- One of two parallel arms that carry a sprayer's folding boom ahead of its frame and tilt it up and down.
- Datum: the hinge axis; y ahead.
- Hinge: a 12 mm pin in a fork 32.6 mm wide inside. The fork's floor is 32 mm behind the axis, and the arm must swing 30° each way.
- The pin runs in bushes, in a welded-in sleeve 19.9 mm outside and 30 mm long.
- Ahead, the arm is welded square to the rear face of the boom's 30 mm cross tube, at y = 400. A 30 mm square tube from the lift also meets the right arm's inner face, at y = 280 to 310.
- Worst load: 0.3 kN across the arm at the hinge, when the boom is jammed and the lift works at its peak.
- Wet with spray, hosed down.
- 100 a year.

The hinge's 0.3 kN over 400 mm gives 120 N m at the cross tube. A 30 x 30 x 2 mm stainless tube has a section modulus of about 1,860 mm³ with its rounded corners, so it sees about 64 MPa. That leaves plenty for knocks, and the arm meets the cross tube flush at top and bottom.

The tube also suits the hinge. It is 30 mm wide, as long as the sleeve, and leaves 1.3 mm a side in the fork for the bushes' flanges.

I saw it to 415 mm, with 15 mm behind the axis. The tail's corners then swing on a 21 mm radius and stay clear of the fork's floor 32 mm away. A shorter tail would leave too little metal behind the sleeve.

The cross tube shuts the arm's other end, so with an open tail spray and wash water run in past the sleeve and stand in the arm when it tips down ahead. I therefore weld a 28 x 28 x 1.5 mm stainless cap over the tail, and the seams at the cap, sleeve and cross tube run all round. The sleeve's seams are then dressed flush with the tube, because the bushes' flanges bear there. The cap's corners swing on a 22 mm radius, still clear of the fork's floor.

One 20 mm hole, drilled across both walls in a jig, takes the sleeve with 0.1 mm of play. Sawing and drilling need no special tools.

CAD program (FreeCAD, mm):

```python
"""Carrier arm. The hinge axis is X; ahead is -Y here, so the arm meets the boom's cross tube at y = -400."""

import FreeCAD as App
import Part
from FreeCAD import Vector

FRAME_TUBE = (30, 3, 4)
CARRIER_TUBE = (30, 2, 3)
TUBE = FRAME_TUBE[0]
ARM_TAIL = 15
CARRIER_REACH = 415
HINGE_SLEEVE_D = 20
TUBE_CAP = (28, 1.5, 2)  # size, thickness, corner radius: welded over the tail, to keep water out


def rounded_bar(size, corner, start, end):
    """A square bar along Y, with its long edges rounded."""
    bar = Part.makeBox(size, end - start, size, Vector(-size / 2, start, -size / 2))
    long_edges = [e for e in bar.Edges if abs(e.tangentAt(e.FirstParameter).y) > 0.9]
    return bar.makeFillet(corner, long_edges)


def tube(size, wall, corner, start, end):
    outside = rounded_bar(size, corner, start, end)
    return outside.cut(rounded_bar(size - 2 * wall, corner - wall, start, end))


CARRIER_ARM_END = TUBE / 2 - CARRIER_REACH

arm = tube(*CARRIER_TUBE, CARRIER_ARM_END, ARM_TAIL)
arm = arm.cut(Part.makeCylinder(HINGE_SLEEVE_D / 2, 2 * TUBE, Vector(-TUBE, 0, 0), Vector(1, 0, 0)))
cap = rounded_bar(TUBE_CAP[0], TUBE_CAP[2], ARM_TAIL, ARM_TAIL + TUBE_CAP[1])

result = arm.fuse(cap).removeSplitter()
Part.show(result)
```
